This part is the surface the left thumb presses to work a trombone's valve. It is carried by a flat nickel silver lever that turns about a vertical pivot.

Positions are from the pivot axis at the lever's underside, with x forward, y outboard and z up.
- The lever's end is 4 mm thick (z 0 to 4). Its flat front edge lies at x = 8.5, from y = 14 to 22.
- The thumb comes from behind, mostly below the lever, and pushes forward. The lever swings 29 degrees.
- A hard press is 50 N, anywhere on the surface.
- Fixed tubing lies inboard: with the lever at rest, stay beyond y = 10. Keep between z = -50 and z = 20.
- The thumb rolls up and down in play and must meet no sharp edge.
- Sweat and daily handling.
- 1,500 a year.

A strip bent from sheet gives the thumb a broad face for very little metal. I cut it by laser from 2.5 mm nickel silver, which stands sweat, then bend and tumble it.

It is 14 mm wide, with a 32 mm straight run that crosses the lever's front edge and hangs below it. Above, a 9 mm tab leans 32 degrees forward, so the thumb rolls off a bend and not an edge. Below, the last 15 mm lean 14 degrees back toward the thumb and keep it from slipping off. The four corners have 5 mm radii.

The worst press is at the low end, 43.6 mm under the lever: 50 x 43.6 / 14.6 mm3 = 149 MPa. Nickel silver softened by brazing yields at about 170, so it holds, but with only 14% in hand.

The strip is silver brazed to the lever over 8 x 4 mm. The same press pulls at that joint with about 109 MPa, too much for soft solder.

CAD program (OpenSCAD, mm):

```openscad
/*
Paddle, drawn upside down: the origin is the middle of the tab's end, z runs down the tab and x points forward.

On the lever the 32 mm run stands upright. It starts level with the lever's top (z = 4 from the pivot's datum) and is centred on y = 19.
*/

$fn = 96;
eps = 0.01;

PADDLE_T = 2.5;
PADDLE_W = 14;
PADDLE_END = 5;

BEND_R = 4.5;
BEND_STEPS = 16;
FEEDS = [9, 32, 15];
LEAN_1 = 32;       // lean from z toward x after the first bend
LEAN_2 = 32 - 14;  // and after the bend back

// The bent centre line: x, z and lean at the ends of each straight and along the bends
x1 = BEND_R * (1 - cos(LEAN_1));
z1 = FEEDS[0] + BEND_R * sin(LEAN_1);
x2 = x1 + FEEDS[1] * sin(LEAN_1);
z2 = z1 + FEEDS[1] * cos(LEAN_1);
x3 = x2 + BEND_R * (cos(LEAN_2) - cos(LEAN_1));
z3 = z2 + BEND_R * (sin(LEAN_1) - sin(LEAN_2));
x4 = x3 + FEEDS[2] * sin(LEAN_2);
z4 = z3 + FEEDS[2] * cos(LEAN_2);
CENTRE_LINE = [
    [0, 0, 0],
    for (i = [0:BEND_STEPS])
        let (a = LEAN_1 * i / BEND_STEPS)
            [BEND_R * (1 - cos(a)), FEEDS[0] + BEND_R * sin(a), a],
    for (i = [0:BEND_STEPS])
        let (a = LEAN_1 + (LEAN_2 - LEAN_1) * i / BEND_STEPS)
            [x2 + BEND_R * (cos(a) - cos(LEAN_1)), z2 + BEND_R * (sin(LEAN_1) - sin(a)), a],
    [x4, z4, LEAN_2],
];

// The points of the centre line, moved sideways by offset.
function side(offset) =
    [for (p = CENTRE_LINE) [p[0] + offset * cos(p[2]), p[1] - offset * sin(p[2])]];

front = side(PADDLE_T / 2);
back = side(-PADDLE_T / 2);

module strip() {
    rotate([90, 0, 0])
        linear_extrude(PADDLE_W, center = true)
            polygon(concat(front, [for (i = [len(back) - 1:-1:0]) back[i]]));
}

// Cuts both corners round at an end that lies on z = 0, with the strip above it.
module end_corners() {
    for (s = [0, 1])
        mirror([0, s, 0])
            difference() {
                translate([-PADDLE_T, PADDLE_W / 2 - PADDLE_END, -eps])
                    cube([2 * PADDLE_T, PADDLE_END + eps, PADDLE_END + eps]);
                translate([0, PADDLE_W / 2 - PADDLE_END, PADDLE_END])
                    rotate([0, 90, 0])
                        cylinder(r = PADDLE_END, h = 3 * PADDLE_T, center = true);
            }
}

difference() {
    strip();
    end_corners();
    translate([x4, 0, z4])
        rotate([0, LEAN_2, 0])
            mirror([0, 0, 1])
                end_corners();
}
```
